Two of these a kiosk, 24 a year, carry the front castors of a museum exhibit ahead of its welded steel frame. Each starts at the front face of the frame's lower rail, a 40 mm square tube lying on a 2 mm steel floor, and runs forward on that floor; the castor's centre is 310 mm ahead of the rail and the inner face of the front skin 369 mm ahead. A sitting visitor's 1,200 N can come down through the skin, and on uneven ground the castor pushes up with about 350 N while the next castors hang free.

The same 40 x 40 x 2 mm tube as the rail meets it face to face and can be welded at the top and both sides, so a square saw cut is all the work there is. S235 suits the weld.

Two cases load it. The visitor's 1,200 N acts 59 mm beyond the castor and gives 71 N m. The castor's 350 N at 310 mm gives 109 N m at the rail. The tube's section modulus is about 3.6 cm³, so the worse case is 30 MPa, and the floor welded below helps further.

I cut it 365 mm long. That takes it past the castor and almost to the skin, with 4 mm left for welding error. The front end stays open, so the tube needs no vent hole for welding or coating.

CAD program (build123d, mm):

```python
"""Outrigger, drawn upright: the end at z = 0 meets the rail, and z runs forward along the floor."""

from build123d import *

TUBE, TUBE_T, TUBE_R, VENT_D = 40, 2, 3, 4
OUTRIGGER_L = 365
UP = (0, 0, 1)
BACK = (0, 1, 0)
PLUS_X = (1, 0, 0)
UNDER = (Align.CENTER, Align.CENTER, Align.MAX)
CUT = Mode.SUBTRACT


def at(x=0, y=0, z=0, way=UP, across=None):
    """A place whose z axis points along way: for a hole, out of the material."""
    across = across or (BACK if abs(Vector(way).normalized().X) > 0.5 else PLUS_X)
    way = Vector(way).normalized()
    return Plane((x, y, z), x_dir=Vector(across) - way * way.dot(Vector(across)), z_dir=way).location


def drill(spots, d, depth):
    with Locations(*spots):
        Cylinder(d / 2, depth, align=UNDER, mode=CUT)


length = OUTRIGGER_L
vent = False

with BuildPart() as tube:
    with BuildSketch():
        RectangleRounded(TUBE, TUBE, TUBE_R)
        RectangleRounded(TUBE - 2 * TUBE_T, TUBE - 2 * TUBE_T, TUBE_R - TUBE_T, mode=CUT)
    extrude(amount=length)
    if vent:
        drill([at(TUBE / 2, 0, length / 2, PLUS_X)], VENT_D, TUBE_T)

result = tube.part
```
